Background: a button cell stands on edge in a plastic housing and is pushed in from above. This piece carries current from one of its faces to a soldered lead. Measure from the cell's centre: forward, up, and sideways from its mid-plane, in mm.

- Cell: 11.6 diameter, 5.0 to 5.4 thick, 2 g.
- Wall behind this piece: 3.3 sideways. On it stand two upright dovetail rails 0.45 high, 1.55 to 2.8 either side of centre, undercut 40° on their outer sides. Their tops are 1.8 up. They stop the cell after 0.6 of spring travel.
- Ceiling: ribs at 3.1 up.
- A bulkhead, 1.9 to each side of the mid-plane, stands 6 to 7 forward. The lead waits beyond it, about 8 forward and 3.5 down.
- Push on the cell: at least 0.5 N, with the housing shaking at 29 m/s² and 167 Hz.
- Current: 0.1 A, 0.22 A at stall.
- Fixed without separate fasteners; 300,000 a year.

Spring, anchor and solder tag can all come from one strip: 301 stainless, 0.2 mm thick, cut and bent in a progressive die. Nickel plating lets it take solder.

A bar 1.2 mm high rests on the rails' tops, just under the ceiling. Two legs hang from it outside the rails, held in by the undercut, and 0.2 mm barbs bite into the plastic.

The leaf hangs between the rails, 4.5 mm long and tapering from 2.8 to 1.4 mm. It slopes 10.5° toward the cell, so a cell pushed in from above slides down it. Free, it stands 0.5 mm into a 5.4 mm cell and 0.3 mm into a 5.0 mm one. I estimate 1.1 N and 0.7 N, to be tested. The shaken cell pushes back with only 0.002 x 29 = 0.06 N. At the rails' stop the stress is high, so the strip must be in spring temper.

An arm passes outside the bulkhead to a tag turned in 60°, with a 0.6 mm eye for the lead.

The part in CadQuery (millimetres):

```python
"""Plus contact, lying on its back. The origin is on its back at the bar's lower edge, 1.8 above the cell's centre and 3.3 sideways; x runs down, y backward and z toward the cell."""

import cadquery as cq

LEAD_IN = 0.3
STRIP, STRIP_CORNER = 0.2, 0.15
BAR_H = 1.2
PRONG_IN, PRONG_OUT, PRONG_L = 2.6, 4.3, 5.2  # the legs: edges from the cell's middle, and the rear one's length
BARB_AT, BARB_L, BARB_H = 1.2, 0.8, 0.2
LEAF_ROOT, LEAF_BEND, LEAF_RISE = 0.2, 1.2, 10.5  # where it leaves the plate, below the bar; radius; degrees
LEAF_W, LEAF_L = 2.8, 4.5
TIP_W, TIP_BEND, TIP_L = 1.4, 0.8, 0.5  # the leaf bears on the cell with a bend, and its tip turns away
ARM_AT, ARM_L = 5.25, 6.3  # the arm's middle below the bar, and its reach from the cell's middle
TAG_W, TAG_L, TAG_HOLE, TAG_BEND, TAG_TURN = 1.5, 1.6, 0.6, 1.2, 60  # turned in ahead of the bulkhead


def contact_outline():
    """The flat part of a contact, from the leaf's rear edge round the rear leg, the bar, the arm and the front leg: x down, y forward until the finished strip is mirrored."""
    prong = [(LEAF_ROOT, LEAF_W / 2), (0, LEAF_W / 2), (0, PRONG_IN), (BARB_AT, PRONG_IN), (BARB_AT, PRONG_IN - BARB_H), (BARB_AT + BARB_L, PRONG_IN)]
    top, foot = ARM_AT - TAG_W / 2, ARM_AT + TAG_W / 2
    rear = [*prong, (PRONG_L - 2 * LEAD_IN, PRONG_IN), (PRONG_L, PRONG_IN + LEAD_IN), (PRONG_L, PRONG_OUT), (-BAR_H, PRONG_OUT)]
    front = [*prong, (foot - 2 * LEAD_IN, PRONG_IN), (foot, PRONG_IN + LEAD_IN), (foot, ARM_L), (top, ARM_L), (top, PRONG_OUT), (-BAR_H, PRONG_OUT)]
    return [(x, -y) for x, y in rear] + front[::-1]


def is_rounded(x, y):
    """The corners of a contact's outline that have a radius: those of the bar and the legs, not the barbs and the ends of the bends."""
    return abs(x) < 1e-6 or abs(abs(y) - PRONG_OUT) < 1e-6


def fold(place, width, radius, angle):
    """A bend in the strip, which comes in along x of place and turns toward its z; and the place where it runs on."""
    height = STRIP + radius if angle > 0 else -radius
    bend = (
        cq.Workplane(cq.Plane(place.origin, place.yDir, place.xDir))
        .moveTo(0, STRIP / 2)
        .rect(width, STRIP)
        .revolve(abs(angle), (0, height), (-angle, height))
    )
    hinge = place.toWorldCoords((0, 0, height))
    turned = place.rotated((0, -angle, 0))
    return bend, cq.Plane(hinge - turned.zDir * height, turned.xDir, turned.zDir)


def tag_fold():
    return fold(cq.Plane((ARM_AT, ARM_L, 0), (0, 1, 0), (0, 0, 1)), TAG_W, TAG_BEND, TAG_TURN)


def strip_end(place, length, width):
    """A straight end of the strip, which runs along x of place and has rounded corners."""
    end = (
        cq.Workplane("XY")
        .box(length, width, STRIP, centered=(False, True, False))
        .edges("|Z and >X")
        .fillet(STRIP_CORNER)
    )
    return cq.Workplane(obj=end.val().moved(cq.Location(place)))


root, ramp = fold(cq.Plane((LEAF_ROOT, 0, 0), (1, 0, 0), (0, 0, 1)), LEAF_W, LEAF_BEND, LEAF_RISE)
leaf_end = cq.Plane(ramp.toWorldCoords((LEAF_L, 0, 0)), ramp.xDir, ramp.zDir)
nose, tail = fold(leaf_end, TIP_W, TIP_BEND, -2 * LEAF_RISE)
elbow, tag = tag_fold()

plate = (
    cq.Workplane("XY")
    .polyline(contact_outline())
    .close()
    .extrude(STRIP)
    .edges("|Z")
    .filter(lambda e: is_rounded(e.Center().x, e.Center().y))
    .fillet(STRIP_CORNER)
)
leaf = (
    cq.Workplane(ramp)
    .polyline([(0, -LEAF_W / 2), (LEAF_L, -TIP_W / 2), (LEAF_L, TIP_W / 2), (0, LEAF_W / 2)])
    .close()
    .extrude(STRIP)
)
tag_hole = cq.Workplane(tag).moveTo(TAG_L / 2, 0).circle(TAG_HOLE / 2).extrude(STRIP)

strip = (
    plate
    .union(root)
    .union(leaf)
    .union(nose)
    .union(strip_end(tail, TIP_L, TIP_W))
    .union(elbow)
    .union(strip_end(tag, TAG_L, TAG_W))
    .cut(tag_hole)
)

result = strip.mirror("XZ")
```
